The electrics of a benchtop machine sit on a drawer behind an opening in the rear wall. The opening needs a cover that also holds the drawer in place and lets out heat; the machine draws 150 W.

Datum: the opening's lower corner at the cable grommet's end.

- Opening: 418 wide, 88 mm high.
- The wall has M4 threads at x = −7 and 425, at heights 20 and 80, and at x = 209, height 95.
- The drawer's front lip is flush with the wall's outer face and ends at height 28. It has M4 threads at x = 28 and 390, height 21.
- The grommet, 26 mm across, is centred on x = 7, height 117. The mains inlet begins at x = 458, and the wall ends at x = −21.
- Fingers must not get in.

400 a year.

A flat plate does this, because wall and drawer lip lie in one plane. It is laser-cut from 1.5 mm galvanised sheet, which needs no paint at the back of the machine.

The plate overlaps the opening by 14 mm at both ends and at the top, which puts the wall's threads in the middle of the overlap. Its top edge, at 102 mm, stays 2 mm under the grommet. Seven 4.5 mm holes take the screws: five into the wall, and two into the drawer, which is then locked.

Twenty slots, 50 × 4 mm at 14 mm pitch, give about 3,900 mm² for air. They start at height 30, just above the drawer's lip, which would block them lower down. At 4 mm wide they keep fingers out.

The part in CadQuery (millimetres):

```python
"""Hatch, drawn where it sits on the machine: the brief's datum is at x = -284, z = 20, on the wall's outer face y = 750. x runs as in the brief, and heights run along z."""

import cadquery as cq

BOTH = (-1, 1)
CLEAR = {2: 2.4, 2.5: 2.9, 3: 3.4, 4: 4.5, 5: 5.5}
DEPTH = 750
SHELL_BOTTOM = 20
SHEET = 1.5
HATCH_X, HATCH_TOP, HATCH_LAP = (-284, 134), 108, 7
HATCH_SCREWS = [(x + k * HATCH_LAP, z) for x, k in zip(HATCH_X, BOTH) for z in (40, 100)] + [(sum(HATCH_X) / 2, HATCH_TOP + HATCH_LAP)]
TRAY_X = (-280, 130)
TRAY_LIP = 48
TRAY_SCREWS = [(x, TRAY_LIP - 7) for x in (TRAY_X[0] + 24, TRAY_X[1] - 24)]

result = (
    cq.Workplane("XZ", origin=(0, DEPTH, 0))
    .moveTo(HATCH_X[0] - 2 * HATCH_LAP, SHELL_BOTTOM)
    .rect(HATCH_X[1] - HATCH_X[0] + 4 * HATCH_LAP, HATCH_TOP + 2 * HATCH_LAP - SHELL_BOTTOM, centered=False)
    .extrude(-SHEET)
    .edges("|Y")
    .fillet(4)
    .pushPoints(HATCH_SCREWS + TRAY_SCREWS)
    .circle(CLEAR[4] / 2)
    .cutBlind(-SHEET)
    .center(sum(HATCH_X) / 2, 75)
    .rarray(14, 1, 20, 1)
    .slot2D(50, 4, 90)
    .cutBlind(-SHEET)
)
```
